Design the worm for a slow axis of an inspection robot, which must stay put when its motor is off. It meets bought bronze wheels, 9 mm wide, of module 1, throated for a right-hand single-start worm of 12 mm pitch diameter with 20° flanks.

From the middle of the mesh, a bearing of 6 mm bore lies at −17 to −12 mm and lets the worm slide; one of 8 mm bore at 17 to 23 mm takes the thrust. Both sit in a carrier with a 15 mm bore, and the worm enters from the motor's end. The motor's 4 mm shaft has a flat 0.5 mm deep and reaches in from 36 to 26 mm. It gives 0.62 N m at most and 90 rpm. The wheel pushes back with 410 N along the axis and about 180 N across it. It runs in grease; 60 a year.

With one start the lead is 3.14 mm and the lead angle atan(1/12) = 4.8°, shallow enough for greased steel on bronze to lock itself. Hard, smooth flanks spare the softer wheel, so the worm is 42CrMo4: turned, thread chased, induction hardened, journals ground and flanks polished.

The thread is 16 mm long, about five turns, and 14 mm over its tips, so it passes the 15 mm bore. Necks of 9.4 mm, just under the thread's root, let the tool run out.

The thrust bearing is held between the neck's shoulder and a circlip. The free journal is 0.02 mm under size and slides in its ring.

The motor's end is the coupling: a 4 mm socket, 8.5 mm deep, takes 8 mm of shaft, and an M3 set screw at 29 mm bears on the flat. That saves a separate coupling and its length.

CAD program (CadQuery, mm):

```python
"""Worm."""

import math
import cadquery as cq

LEAD_IN = 0.3
B686 = (6, 13, 5, 8.2)
B698 = (8, 19, 6, 11.5)
SLIP = 0.02
CLIP_8 = (7.6, 0.8, 1.5, 3.2)
WORM_MODULE, WORM_D, WORM_L, WORM_NECK, WORM_END, WORM_SOCKET, WORM_SCREW_X = 1, 12, 16, 9.4, 34, 8.5, 29
WORM_LEAD = math.pi * WORM_MODULE
WORM_TIP, WORM_ROOT = WORM_D / 2 + WORM_MODULE, WORM_D / 2 - 1.25 * WORM_MODULE
WORM_BACKLASH = 0.05
FREE_BEARING, FIXED_BEARING = -17, 17  # a 686 that floats, and a 698 that takes the thrust
WORM_CLIP = FIXED_BEARING + B698[2]
MOTOR_SHAFT = 4


def outline(*corners):
    """Half section of a turned piece. A corner is (diameter, z) or (diameter, z, chamfer)."""
    points, out = [cq.Vector(c[0] / 2, c[1]) for c in corners], []
    for k, (p, c) in enumerate(zip(points, corners)):
        near = (points[k - 1], points[(k + 1) % len(points)])
        out += [p + (q - p).normalized() * c[2] for q in near] if len(c) > 2 else [p]
    return cq.Workplane("XZ").polyline(out).close()


def clip_groove(d, clip, z):
    """Corners of a DIN 471 groove whose ring bears at z, from below."""
    return [(d, z - clip[1] - 0.1), (clip[0], z - clip[1] - 0.1), (clip[0], z), (d, z)]


def worm_gap(r):
    """Half the width of the worm's groove at radius r."""
    return WORM_LEAD / 4 + WORM_BACKLASH / 2 + (r - WORM_D / 2) * math.tan(math.radians(20))


end, free, fixed, shoulder = WORM_L / 2, B686[0] - SLIP, B698[0], FREE_BEARING + B686[2] + 0.5
groove = (
    cq.Workplane("XZ")
    .polyline([(r, side * worm_gap(r)) for r, side in ((WORM_ROOT, -1), (WORM_TIP + 0.2, -1), (WORM_TIP + 0.2, 1), (WORM_ROOT, 1))])
    .close()
    .sweep(cq.Wire.makeHelix(WORM_LEAD, WORM_LEAD, WORM_D / 2), isFrenet=True)
)
worm = outline(
    (0, FREE_BEARING), (free, FREE_BEARING, LEAD_IN), (free, shoulder), (WORM_NECK, shoulder, 0.5), (WORM_NECK, -end), (2 * WORM_TIP, 1 - end), (2 * WORM_TIP, end - 1),
    (WORM_NECK, end), (WORM_NECK, FIXED_BEARING), (fixed, FIXED_BEARING), *clip_groove(fixed, CLIP_8, WORM_CLIP + CLIP_8[1] + 0.1)[:3],
    (fixed - SLIP, WORM_CLIP + CLIP_8[1] + 0.1), (fixed - SLIP, WORM_END, LEAD_IN),
    # the motor shaft's socket, with its lead-in
    (MOTOR_SHAFT + 2 * LEAD_IN, WORM_END), (MOTOR_SHAFT, WORM_END - LEAD_IN), (MOTOR_SHAFT, WORM_END - WORM_SOCKET), (0, WORM_END - WORM_SOCKET),
).revolve(360, (0, 0, 0), (0, 1, 0))
for turn in range(-3, 3):
    worm = worm.cut(groove.translate((0, 0, turn * WORM_LEAD)))
screw_hole = cq.Workplane("XZ", origin=(0, fixed / 2, WORM_SCREW_X)).circle(3 / 2).extrude(fixed / 2)

result = worm.cut(screw_hole)
```
